- 20,000 a year, two in each spraying drone, one at each end of a drop-in battery.
- Job: guide the battery down by hand, carry it, and keep it from rattling. A separate catch locks it.
- Datum: the battery's upright centre line; x toward this rail, y across it, heights above the ground.
- Battery: underside at height 267, where it reaches x = 109.5; side at x = 113 by height 400; lid's top at 420, edge at x = 112.6.
- Two upright ribs on the battery's end face straddle the rail. The gap between them narrows from 32.4 mm at height 300 to 30.6 mm at 400.
- Frame wall: x = 129 at height 393, leaning out to 130.2 at its lower edge, 347. It has M4 threads at y = 0, heights 361 and 377, and is flat for 21 mm either side.
- Spray hose, 8 mm thick: runs along y behind the rail, its middle at x = 134, height 330. The rail must stay clear of it.
- Load: 3.8 kg at 3 g, shared by two rails, so 56 N down on each.
- Rain, dust and chemical mist.

The battery hangs 80 mm below the frame that must hold it, so the rail is a stiff channel screwed to the wall at its top and reaching down past it. Glass-filled nylon gives that stiffness in one moulding.

At its bottom a foot 24 mm wide and 4 mm thick reaches 16 mm inward, under the battery. Even with the 56 N, and the 5 N that the tongue adds, at its tip it sees 61 x 16 / 64 = 15 MPa.

The rail narrows upward along with the gap between the battery's ribs. It is loose when the battery enters, and has about 0.2 mm a side when home.

The screw heads sit in 8.6 mm wells, 13 mm deep from the sliding face, so the battery can't touch them. The back follows the lean of the wall.

From the rail's top rises a springy tongue, 20 mm wide and 2.5 mm thick. Its sloping barb presses on the edge of the lid: it keeps the battery from rattling, and lets go to a firm pull. A barb 0.7 mm higher would clear the edge by 0.2 mm, and the battery could hop that far with nothing pressing on it. Here the edge holds the tongue sprung back by 0.5 mm, 35 mm above its root. At 6,000 MPa, for damp nylon, that takes 3 x 6,000 x 26 x 0.5 / 35³ = about 5 N, and the 45° slope turns it into about as much downward. The two tongues so add 10 N to the battery's weight of 37 N, and it stays on its feet until the frame drops away at about 1.3 g. A harder jolt lifts it against the tongues, as far as the catch lets it.

The model, in OpenSCAD:

```openscad
// Battery rail. The battery stands on its foot, and its edges taper with the case's ribs, 0.2 clear. The barb of its tongue presses on the lid's edge: it keeps the pack from rattling, and lets go to a firm pull.

$fn = 96;
eps = 0.01;

FRAME_LOW = 347;
FRAME_TOP = 393;
FRAME_LEAN = 1.2;
BAY_X = 129;
BATTERY_LOW = 267;
BATTERY_TOP = 420;
RAIL_X = 113.5;
RAIL_W = 30;
RAIL_SCREW_Z = [361, 377];
RAIL_TOP = 385;
RAIL_SEAT_X = 126.5;

low = BATTERY_LOW - 4;
back = RAIL_X + 2.5;
plan = both([[RAIL_W / 2 + 1.35, low], [RAIL_W / 2 + 0.25, RAIL_TOP]]);

function rect(x0, x1, y0, y1) = [[x0, y0], [x1, y0], [x1, y1], [x0, y1]];

function both(half) = concat(half, [for (k = [len(half) - 1 : -1 : 0]) [-half[k][0], half[k][1]]]);

function unit(v) = v / norm(v);

// An anticlockwise outline with its sides moved inward.
function inset(points, by) = [
    for (k = [0 : len(points) - 1])
        let (
            n = len(points),
            p = points[k],
            a = unit(p - points[(k + n - 1) % n]),
            b = unit(points[(k + 1) % n] - p)
        )
        p + by * (b - a) / cross(a, b)
];

// A convex wall along x with round corners, through levels [x, inset].
module drafted(points, levels, radius) {
    rotate([90, 0, 90])
        hull()
            for (p = inset(points, radius), k = [1 : len(levels) - 1])
                translate([p[0], p[1], levels[k - 1][0]])
                    cylinder(
                        h = levels[k][0] - levels[k - 1][0],
                        r1 = radius - levels[k - 1][1],
                        r2 = radius - levels[k][1]
                    );
}

// A drafted round along x, its start sunk by eps.
module boss(x, z, d, length, draft) {
    translate([x - eps, 0, z])
        rotate([0, 90, 0])
            cylinder(
                h = length + eps,
                r1 = d / 2 + eps * tan(draft),
                r2 = d / 2 - length * tan(draft)
            );
}

// An XZ outline, centred across y.
module prism(points, width) {
    rotate([90, 0, 0])
        linear_extrude(width, center = true)
            polygon(points);
}

module shell() {
    difference() {
        drafted(plan, [[RAIL_X, 0], [132, 0.3]], 3);
        drafted(plan, [[back, 2.8], [140, 2.35]], 4);
    }
}

union() {
    difference() {
        union() {
            shell();
            for (z = RAIL_SCREW_Z)
                boss(back, z, 13.4, 16, 1);
        }
        for (z = RAIL_SCREW_Z) {
            boss(RAIL_X, z, 8.6, RAIL_SEAT_X - RAIL_X, 1);
            boss(RAIL_SEAT_X, z, 4.5, 6, -1);
        }
        prism([
            [BAY_X, FRAME_TOP],
            [BAY_X + FRAME_LEAN - 0.05, FRAME_LOW + 2],
            [124, FRAME_LOW],
            [121, low - 1],
            [140, low - 1],
            [140, FRAME_TOP]
        ], 40);
    }

    // foot, rooted in the plate
    drafted(rect(-12, 12, low, BATTERY_LOW), [[RAIL_X - 16, 0.2], [RAIL_X, 0], [RAIL_X + 0.5, 0.1]], 1);

    // tongue
    drafted(rect(-10, 10, RAIL_TOP - 2, BATTERY_TOP + 8), [[RAIL_X, 0], [back, 0]], 1.5);

    // barb: the lid's edge springs it back by 0.5
    prism([
        [RAIL_X - 2.8, BATTERY_TOP + 1.4],
        [RAIL_X, BATTERY_TOP - 1.4],
        [RAIL_X + 1, BATTERY_TOP - 1.4],
        [RAIL_X + 1, BATTERY_TOP + 8],
        [RAIL_X, BATTERY_TOP + 8],
        [RAIL_X - 2.8, BATTERY_TOP + 2.1]
    ], 16);
}
```
